Design the rigid middle of a 66 mm road wheel for a classroom robot, 40,000 a year. All distances are inboard from the wheel's mid-plane. The drive shaft, 5.4 mm with 3.7 mm across flats, ends at 10.1 mm and its flats at 18.3 mm; a collar on the gearbox stands at 18.6 mm, and screw heads at 14.3 mm sweep no further in than 19.8 mm from the axis. The soft tyre is 26 mm wide with a free bore of 49 mm: its beads need a 50 mm seat, 23.6 mm wide, between shoulders of 52.6 mm. The wheel carries 4.2 N and passes 0.09 N m at stall, and a pupil pushes it on and pulls it off by hand.

ABS is stiff enough for the load and gives a little under the shaft's press fit. The barrel has a wall of 1.2 to 1.5 mm behind the spokes and is 26 mm wide, so its inner face stays 1.3 mm off the screw heads. Two 1.2 mm flanges hold the tyre's beads; slides in the mould form the seat between them.

Five spokes, 2.7 mm thick, lie near the outer face, each with a 1.2 mm rib behind. The shaft ends far inboard of them, so a slim hub reaches back to 17.9 mm, 0.7 mm short of the gearbox's collar.

The socket is 7.8 mm deep. Its first half has 0.1 mm of play to guide the shaft in. The far half is 0.02 mm tight and has six small ribs that stand 0.1 mm into the shaft's outline; they crush and take up moulding scatter. The flats carry the torque. Beyond the shaft's end a 3.4 mm core keeps the hub from becoming a thick lump.

CAD program (build123d, mm):

```python
"""Rim. z runs along the axle, outward from the wheel's mid-plane, so distances inboard are negative here."""

import math
from build123d import *

TYRE_W = 26
TRACK = 135
DRIVE_X = 39  # middle of each gearbox
SIDES = (-1, 1)
LEAD_IN = 0.3
SLIP = 0.1  # locating fits in mouldings
SHAFT_D = 5.4
SHAFT_FLATS = 3.7
SHAFT_HALF = 18.4
SEAT_GRIP, RIB_R, RIB_GRIP, RIB_PITCH, RIB_RAMP = 0.02, 0.4, 0.2, 2.2, 1  # seat and crush ribs in the hubs that push on the shaft
RIM_W, RIM_SEAT_D, RIM_FLANGE_D, RIM_FLANGE_T, RIM_WALL, RIM_LEDGE_D = TYRE_W, 50, 52.6, 1.2, 1.5, 44.6
SPOKES, SPOKE_FACE, SPOKE_T, SPOKE_ROOT, SPOKE_TIP, SPOKE_RIB = 5, 11.8, 2.7, 12, 5, 1.2
DISH_D, DISH_FLOOR, HUB_CAP_D, HUB_CAP_Z, HUB_END_D, HUB_CORE = 16.4, 6.8, 9.4, 10.8, 8.4, 3.4
DIMPLE_R, DIMPLE_D = 17, 1.8
SOCKET_L = 7.8
SOCKET_FLOOR = DRIVE_X + SHAFT_HALF - TRACK / 2
UP = (Align.CENTER, Align.CENTER, Align.MIN)
DOWN = (Align.CENTER, Align.CENTER, Align.MAX)


def flatted(diameter, flats):
    """A circle with two flats that face +y and -y."""
    with BuildSketch() as section:
        Circle(diameter / 2)
        Rectangle(2 * diameter, flats, mode=Mode.INTERSECT)
    return section.sketch


def bore_mouth(part, end):
    """The edge of the bore in the part's lowest (0) or highest (-1) face."""
    return part.faces().sort_by(Axis.Z)[end].inner_wires()[0].edges()


SPOKE_BACK = SPOKE_FACE - SPOKE_T
RIM_INSIDE = RIM_W / 2 - RIM_FLANGE_T


def shaft_socket(depth):
    """The room for the TT shaft, from its mouth at z = 0: its far half centres the shaft, and six ribs there grip it."""
    entry, seat = (flatted(SHAFT_D + play, SHAFT_FLATS + play) for play in (SLIP, -SEAT_GRIP))
    sunk = RIB_R - RIB_GRIP / 2
    ribs = [(way * RIB_PITCH / 2, side * (SHAFT_FLATS / 2 + sunk), depth / 2) for side in SIDES for way in SIDES]
    ribs += [(side * (SHAFT_D / 2 + sunk), 0, depth / 2) for side in SIDES]
    with BuildPart() as socket:
        extrude(entry, amount=depth / 2)
        extrude(seat, amount=depth)
        with Locations(*ribs):
            Cylinder(RIB_R, depth / 2, align=UP, mode=Mode.SUBTRACT)
            Cone(RIB_R / 2, RIB_R, RIB_RAMP, align=DOWN, mode=Mode.SUBTRACT)
    return socket.part


seat, flange, face, ledge = RIM_SEAT_D / 2, RIM_FLANGE_D / 2, RIM_W / 2, RIM_LEDGE_D / 2
bore, dish, cap, hub_end = seat - RIM_WALL, DISH_D / 2, HUB_CAP_D / 2, SOCKET_FLOOR - SOCKET_L
dish_back, socket = DISH_FLOOR - RIM_WALL, shaft_socket(SOCKET_L)
with BuildPart() as rib:
    with BuildSketch(Plane.YZ.offset(cap - 1)):
        Polygon((-SPOKE_RIB / 2, SPOKE_BACK), (0.15 - SPOKE_RIB / 2, 0), (SPOKE_RIB / 2 - 0.15, 0), (SPOKE_RIB / 2, SPOKE_BACK), align=None)
    extrude(amount=seat - cap)
    with BuildSketch(Plane.XZ):
        Polygon((0, 1), (dish + RIM_WALL, 3.5), (seat, dish_back), (seat, SPOKE_BACK), (dish + 1, SPOKE_BACK), (dish, dish_back + 1), (0, dish_back + 1), align=None)
    extrude(amount=SPOKE_RIB, both=True, mode=Mode.INTERSECT)
with BuildPart() as rim:
    with BuildSketch(Plane.XY.offset(SPOKE_BACK)) as star:
        with PolarLocations(0, SPOKES):
            Polygon((dish - 2, -SPOKE_ROOT / 2), (bore, -SPOKE_TIP / 2), (bore, SPOKE_TIP / 2), (dish - 2, SPOKE_ROOT / 2), align=None)
        Circle(dish + 2.6)
        fillet([v for v in star.vertices() if math.hypot(v.X, v.Y) < ledge - 5], 2)
        Circle(dish, mode=Mode.SUBTRACT)
    extrude(amount=SPOKE_T)
    with BuildSketch(Plane.XZ) as barrel:
        Polygon((bore + 0.3, -face), (flange, -face), (flange, -RIM_INSIDE), (seat, -RIM_INSIDE), (seat, RIM_INSIDE), (flange, RIM_INSIDE), (flange, face),
                (bore + 0.6, face), (bore + 0.3, SPOKE_FACE - 0.7), (ledge, SPOKE_FACE - 1), (ledge, SPOKE_BACK), (bore, SPOKE_BACK), align=None)
        ends = barrel.vertices().group_by(Axis.Y)
        fillet(ends[0] + ends[-1], 0.5)
    revolve(axis=Axis.Z)
    with BuildSketch(Plane.XZ) as hub:
        Polygon((0, hub_end), (HUB_END_D / 2, hub_end), (cap, dish_back), (dish + 1, dish_back), (dish + RIM_WALL, SPOKE_BACK), (dish + RIM_WALL, SPOKE_FACE), (dish, SPOKE_FACE),
                (dish - 0.5, DISH_FLOOR), (cap + 0.2, DISH_FLOOR), (cap, HUB_CAP_Z), (0, HUB_CAP_Z), align=None)
        fillet([v for v in hub.vertices() if abs(v.Y - HUB_CAP_Z) < 0.01 and v.X > 0], 0.8)
    revolve(axis=Axis.Z)
    with PolarLocations(0, SPOKES):
        add(rib.part)
    with Locations((0, 0, SPOKE_FACE)):
        with PolarLocations(DIMPLE_R, SPOKES):
            Cone(DIMPLE_D / 4, DIMPLE_D / 2, 0.5, align=DOWN, mode=Mode.SUBTRACT)
    with Locations((0, 0, hub_end)):  # socket for the TT shaft
        add(socket, mode=Mode.SUBTRACT)
    chamfer(bore_mouth(rim, 0), LEAD_IN)
    with Locations((0, 0, SOCKET_FLOOR)):
        Cone(HUB_CORE / 2, HUB_CORE / 2 - 0.2, SPOKE_BACK - SOCKET_FLOOR, align=UP, mode=Mode.SUBTRACT)

result = rim.part
```
